A toothed ring drives the belt of a robot's flipper. Your piece joins that ring to its shaft. Take the outer face of the shaft's last bearing as zero and measure outward.

The shaft is 12 mm across and ends at 22.1 mm, with an M4 thread in its end for a button screw and a washer 16 mm across and 1.5 mm thick. Its 4 × 4 × 16 mm key is centred at 12 mm, and the key's top lies 7.5 mm from the axis. The bearing's inner ring is 15.8 mm across. Nothing else on that bearing may be touched.

The ring has a 76 mm bore and reaches from 2 to 33 mm. It has to stay on without screws. Nothing may stand out past its outer face, as the robot brushes along walls there. Screw heads turn past the inner side and end at 1.2 mm.

Torque is 20 N m at the peak, in both directions. Eight a year, in dust.

The ring can be shrunk on, so the seat is turned to 76.09 mm: 0.09 mm of interference over the full 31 mm of width.

Between seat and shaft little metal is needed. I turn the hub from 6061-T6 bar and hollow it from both sides. That leaves a 4 mm rim, a 4 mm web and a 23 mm boss.

The outer hollow is 11 mm deep. Its floor lies at 22 mm, just short of the shaft's end, so washer and screw head sit well inside the outer face. On the inner side a short nose reaches the bearing. A 1.2 mm chamfer narrows it to 15.6 mm, so it touches the inner ring only.

The keyway is broached right through. At 20 N m the key pushes with 20 / 0.006 = 3,300 N. On its 12 mm of straight flank, 1.5 mm high, that is about 185 MPa. The alloy bears this, but it is the most loaded spot of the hub.

CAD program (CadQuery, mm):

```python
"""Root hub. Z points outward; Z = 0 is the ring's inner face, which lies 2 mm outside the bearing's outer face."""

import cadquery as cq

ARM_Y = 181
ROOT_Y, ROOT_W, ROOT_HUB_D, ROOT_CUP_D, ROOT_CUP_DEPTH = 189, 31, 76, 68, 11
SHAFT_D = 12
KEY_W = 4
KEY_TOP = 7.8
ROOT_BOSS_D = 23
ROOT_WEB = 4

ROOT_BOSS = ROOT_Y - ARM_Y - 6

boss = cq.Workplane("XY").circle(9).extrude(-ROOT_BOSS).faces("<Z").edges().chamfer(1.2)

keyway = cq.Workplane("XY", origin=(0, 0, -ROOT_BOSS)).box(KEY_TOP, KEY_W, ROOT_W, centered=(False, True, False))

hub = (
    cq.Workplane("XY")
    .circle(ROOT_HUB_D / 2 + 0.045)
    .extrude(ROOT_W)
    .faces("<Z or >Z")
    .edges()
    .chamfer(0.5)
    .faces(">Z")
    .workplane()
    .circle(ROOT_CUP_D / 2)
    .cutBlind(-ROOT_CUP_DEPTH)
    .faces(">Z")
    .edges(cq.selectors.RadiusNthSelector(0))
    .chamfer(1)
    .faces("<Z")
    .workplane()
    .circle(ROOT_CUP_D / 2)
    .circle(ROOT_BOSS_D / 2)
    .cutBlind(-(ROOT_W - ROOT_CUP_DEPTH - ROOT_WEB))
    .union(boss)
    .faces("<Z")
    .workplane()
    .hole(SHAFT_D)
    .faces("<Z")
    .edges(cq.selectors.RadiusNthSelector(0))
    .chamfer(0.4)
    .cut(keyway)
)

result = hub
```
